Holds seven pins and a small circuit board, and finds a socket that may be out of place. Datum: height above the steel tail it rests on; y rearward from the standoffs' axes.

- Two standoffs, 4.2 mm across, 15.3 mm each side of the centre, 5.2 mm high, with 7 mm washers on top.
- Socket nose: 18 x 2.5 mm, centred 4.5 mm up, up to 0.45 mm off in any direction. Its face ends at y = -1.7, and its root is at y = 8.3.
- Pins: 0.8 mm, pitch 2.54, with a flange 1.4 mm across and 0.6 long. They stand 6.8 mm beyond the flange's seat, with 5.6 mm of tail. One end pin must touch first, the other last.
- Plugging in: 40 N over all pins.
- Board: 19.6 x 15 x 1 mm, under the pins' tails, soldered in place with an iron.
- Screw ends begin at y = -18.7.
- UL 94 V-0; 50,000 a year.

The housing must follow the socket, so it floats. Its lugs have 5.2 mm holes round the 4.2 mm standoffs, for 0.5 mm each way, less what the mating push takes up sideways, which needs a test. Under the washers it can lift by 1 mm. It rests 0.5 mm low and mates in mid-travel.

The mouth is 18.4 x 3 mm and flares to 21 x 5.6 mm over its last 1.6 mm. At worst the nose arrives 0.95 mm off centre, and the flare takes 1.5.

The pins go in through the mouth and seat on their flanges in a 4 mm wall. That puts 40 / 7 / 0.77 = 7.4 MPa on the plastic and none on the solder. Seats at three depths, 0.75 mm apart, set the order of contact with identical pins.

Behind the wall, two arms with grooves hold the board, open above and below for the iron. It is moulded in PBT-GF30 V0 with two slides.

The part in FreeCAD (millimetres):

```python
"""Connector housing. Parted at the underside of its face. Here y = 0 lies 75.2 mm in front of the standoffs' axes."""

import math
import FreeCAD as App
import Part
from FreeCAD import Vector

DRAFT = 0.6
SHEET_T = 0.8
POST_X = 15.3
POST_Y = 75.2
POST_D = 4.2
POST_L = 6
FLOAT = 0.5
BODY_X, BODY_FROM, BODY_H = 11.2, 61, 8
LUG_X, LUG_FROM, LUG_TO, LUG_H, LUG_R = 19, 69.5, 80, POST_L - SHEET_T - 2 * FLOAT, 3  # the lugs leave the whole lift free under the washers
FACE_X, FACE_FROM, FACE_TO, FACE_LOW = 18.5, 79.5, 82, 2.5
WEB_FROM, WEB_TO = 69, 73  # the wall that holds the pins
ROOM_W = 18  # between the arms that hold the board; open above and below for the iron
MOUTH_W, MOUTH_H, FUNNEL, FUNNEL_L = 18.4, 3, 1.3, 1.6  # takes the switch's seven-way 2.54 mm socket for round pins of 0.7 to 0.9
PITCH = 2.54
PIN_D = 0.8
PIN_Z = 4
FLANGE_L = 0.6
FLANGE_ROOM = 1.6
PIN_HOLE = 0.79
PIN_STEP, PIN_RANKS = 0.75, [0, 1, 1, 1, 1, 1, 2]  # ground makes first, presence last
PIN_AT = [((k - 3) * PITCH, WEB_TO - FLANGE_L - rank * PIN_STEP) for k, rank in enumerate(PIN_RANKS)]
BOARD_W = 19.6
BOARD_T = 1
BOARD_PLAY = 0.25
BOARD_Z = PIN_Z - PIN_D / 2 - BOARD_T

UP = Vector(0, 0, 1)
PARTING = Vector(0, 0, FACE_LOW)


def slope(length, draft=DRAFT):
    return length * math.tan(math.radians(draft))


def polygon_face(points):
    return Part.Face(Part.makePolygon(points + points[:1]))


def drafted_block(x, y_from, y_to, height):
    """Block on the parting plane that narrows upwards."""
    inset = slope(height)
    block = Part.makeWedge(
        -x, 0, -y_to, -y_to + inset, -x + inset,
        x, height, -y_from, -y_from - inset, x - inset,
    )
    return block.rotated(Vector(0, 0, 0), Vector(1, 0, 0), 90).translated(PARTING)


def drafted_lugs(height):
    """Both lugs as one plate on the parting plane, with round corners, that narrows upwards."""
    inset, top = slope(height), FACE_LOW + height
    x, y_from, y_to = LUG_X - LUG_R, LUG_FROM + LUG_R, LUG_TO - LUG_R
    across = polygon_face([
        Vector(-LUG_X, y_from, FACE_LOW), Vector(LUG_X, y_from, FACE_LOW),
        Vector(LUG_X - inset, y_from, top), Vector(-LUG_X + inset, y_from, top),
    ]).extrude(Vector(0, y_to - y_from, 0))
    along = polygon_face([
        Vector(-x, LUG_FROM, FACE_LOW), Vector(-x, LUG_TO, FACE_LOW),
        Vector(-x, LUG_TO - inset, top), Vector(-x, LUG_FROM + inset, top),
    ]).extrude(Vector(2 * x, 0, 0))
    corners = []
    for cx, cy, angle in ((x, y_to, 0), (-x, y_to, 90), (-x, y_from, 180), (x, y_from, 270)):
        centre = Vector(cx, cy, FACE_LOW)
        corner = Part.makeCone(LUG_R, LUG_R - inset, height, centre, UP, 90)
        corners.append(corner.rotated(centre, UP, angle))
    return across.multiFuse([along] + corners).removeSplitter()


def turned_down(shape):
    """Turns a shape over about the parting plane; it must be alike on both sides of x = 0."""
    return shape.rotated(PARTING, Vector(0, 1, 0), 180)


def mouth_section(y, width, height):
    x, low, high = width / 2, PIN_Z - height / 2, PIN_Z + height / 2
    return Part.makePolygon([
        Vector(-x, y, low), Vector(x, y, low), Vector(x, y, high), Vector(-x, y, high), Vector(-x, y, low),
    ])


hole, room = PIN_HOLE / 2, FLANGE_ROOM / 2
face = drafted_block(FACE_X, FACE_FROM, FACE_TO, BODY_H - FACE_LOW)
face = face.makeFillet(1, [
    e for e in face.Edges
    if e.BoundBox.ZMin > BODY_H - 0.1 and abs(e.CenterOfMass.x) > FACE_X - 0.1
])

# the draft rounds the inner corners between body and face into cones
inner = polygon_face([
    Vector(BODY_X, FACE_FROM, FACE_LOW), Vector(BODY_X, FACE_FROM + 1, FACE_LOW),
    Vector(BODY_X, FACE_FROM + 1, BODY_H), Vector(BODY_X, FACE_FROM + slope(BODY_H - FACE_LOW), BODY_H),
]).revolve(Vector(BODY_X, FACE_FROM, 0), UP, 90)

housing = drafted_block(BODY_X, BODY_FROM, FACE_TO, BODY_H - FACE_LOW)
housing = housing.multiFuse([face, inner, inner.mirror(Vector(0, 0, 0), Vector(1, 0, 0))]).removeSplitter()
housing = housing.multiFuse([
    drafted_lugs(LUG_H - FACE_LOW),
    turned_down(drafted_lugs(FACE_LOW)),
    turned_down(drafted_block(BODY_X, BODY_FROM, FACE_TO, FACE_LOW)),
]).removeSplitter()

shrink = slope(WEB_FROM - BODY_FROM)
for z, width, height in (
    (BODY_H / 2, ROOM_W, BODY_H + 2),
    (BOARD_Z + BOARD_T / 2, BOARD_W + 2 * BOARD_PLAY, BOARD_T + 2 * BOARD_PLAY),
):
    x, low, high = width / 2, z - height / 2, z + height / 2
    housing = housing.cut(Part.makeWedge(
        -x, BODY_FROM, low, low + shrink, -x + shrink,
        x, WEB_FROM, high, high - shrink, x - shrink,
    ))

grow = slope(FACE_TO - WEB_TO)
mouth = Part.makeLoft([
    mouth_section(WEB_TO, MOUTH_W, MOUTH_H),
    mouth_section(FACE_TO - FUNNEL_L, MOUTH_W + 2 * grow, MOUTH_H + 2 * grow),
    mouth_section(FACE_TO, MOUTH_W + 2 * FUNNEL, MOUTH_H + 2 * FUNNEL),
], True, True)
housing = housing.cut(mouth)

for x, y in PIN_AT:
    seat = polygon_face([Vector(x + r, along, PIN_Z) for r, along in (
        (0, WEB_FROM), (hole, WEB_FROM), (hole, y - 0.2), (hole + 0.1, y),
        (room, y), (room + slope(WEB_TO - y), WEB_TO), (0, WEB_TO),
    )]).revolve(Vector(x, 0, PIN_Z), Vector(0, 1, 0), 360)
    housing = housing.cut(seat)

for x in (-POST_X, POST_X):
    housing = housing.cut(Part.makeCylinder(POST_D / 2 + FLOAT, LUG_H, Vector(x, POST_Y, 0)))

result = housing.removeSplitter()
Part.show(result)
```
